Between a robot's shoulder housing and its upper arm tube sits one joining piece, 60 a year. The housing offers a flat recess, Ø196 H7 and 4 mm deep, with sixteen M6 threads on a 178 mm circle, the first at 11.25°, and a Ø6 dowel on that circle at 0° that stands 8 mm out. The tube is Ø152.4 outside and bored to Ø141 for 52 mm. It has a Ø6 pin hole 25 mm from its end, at 180°. A cable harness passes up the middle. The joint must carry 1600 N m of bending without play. It's put on the housing before the tube, so a straight driver can reach it from the tube's side.

Everything here is round, so I turn it from 6061-T6 bar and drill it. The flange fits the Ø196 recess and is 15 mm thick: 9 mm under the screw heads, and 6 mm of counterbore that sinks them flush. The worst screw sees 4 × 1600 / (16 × 0.178) = 2.2 kN.

The spigot is Ø140.8, which leaves 0.1 mm all round for epoxy, and it laps the tube by 50 mm. Bending shears the bond by about 1600 000 / (π × 70.5² × 50) = 2 MPa. With the Ø128 bore the spigot's wall is 6.4 mm and its bending stress 18 MPa.

A pin hole reamed slightly under 6 mm sets the tube's angle. The dowel hole has 0.1 mm of play, since the recess already centres the collar.

CAD program (CadQuery, mm):

```python
"""Lower collar."""

import cadquery as cq

EDGE_BREAK = 0.4  # on every cut edge that a hand meets; drawn on rims and holes, and left to the programs on free-form outlines
ARM_SOCKET = 141
BOND_GAP = 0.2
ARM_LAP = 50
TUBE_PIN = (6, 10)
COLLAR_BORE = 128
COLLAR_SCREW = (6, 20)
COLLAR_SCREWS = 16
COLLAR_WELL = 11
COLLAR_GRIP = 9
LOWER_COLLAR_D = 196
LOWER_COLLAR_T = 15
LOWER_PCD = 178
DOWEL_PLAY = 0.1  # round a dowel's free end: the housing's recess centres the collar, and the dowel only clocks it
SLIP = 0.04
TIGHT = 0.02
CLEARANCE = {3: 3.4, 4: 4.5, 5: 5.5, 6: 6.6, 8: 9, 10: 11, 14: 15.5}
DOWEL = (6, 16)
ARM_SPIGOT = ARM_SOCKET - BOND_GAP


def dowel_hole():
    d, depth = DOWEL[0] + DOWEL_PLAY, DOWEL[1] / 2 + 1
    return (
        cq.Workplane("XZ", origin=(LOWER_PCD / 2, 0, 0))
        .polyline([(0, -1), (d / 2, -1), (d / 2, depth), (0, depth + 0.3 * d)])
        .close()
        .revolve(360, (0, 0, 0), (0, 1, 0))
    )


def pin_hole():
    """Reamed through a spigot's wall, tight on the pin."""
    return (
        cq.Workplane("YZ", origin=(-ARM_SPIGOT / 2 - 0.5, 0, LOWER_COLLAR_T + ARM_LAP / 2))
        .circle((TUBE_PIN[0] - TIGHT) / 2)
        .extrude(TUBE_PIN[1] + 1)
    )


m = COLLAR_SCREW[0]

# Flange, spigot and bore
part = (
    cq.Workplane("XY")
    .circle((LOWER_COLLAR_D - SLIP) / 2)
    .extrude(LOWER_COLLAR_T)
    .edges("%CIRCLE")
    .chamfer(0.5)
    .faces(">Z")
    .workplane()
    .circle(ARM_SPIGOT / 2)
    .extrude(ARM_LAP)
    .faces(">Z")
    .workplane()
    .hole(COLLAR_BORE)
)
part = part.faces(">Z").edges().chamfer(1)
part = part.faces("<Z").edges(cq.selectors.RadiusNthSelector(0)).chamfer(1)

# Screw holes, with their wells in the flange
part = (
    part.copyWorkplane(cq.Workplane("XY", origin=(0, 0, LOWER_COLLAR_T)))
    .polarArray(LOWER_PCD / 2, 180 / COLLAR_SCREWS, 360, COLLAR_SCREWS)
    .cboreHole(CLEARANCE[m], COLLAR_WELL, LOWER_COLLAR_T - COLLAR_GRIP)
)
part = (
    part.edges("%CIRCLE")
    .filter(lambda e: abs(e.radius() - COLLAR_WELL / 2) < 0.01 and abs(e.Center().z - LOWER_COLLAR_T) < 0.01)
    .chamfer(EDGE_BREAK)
)

result = part.cut(dowel_hole()).cut(pin_hole())
```
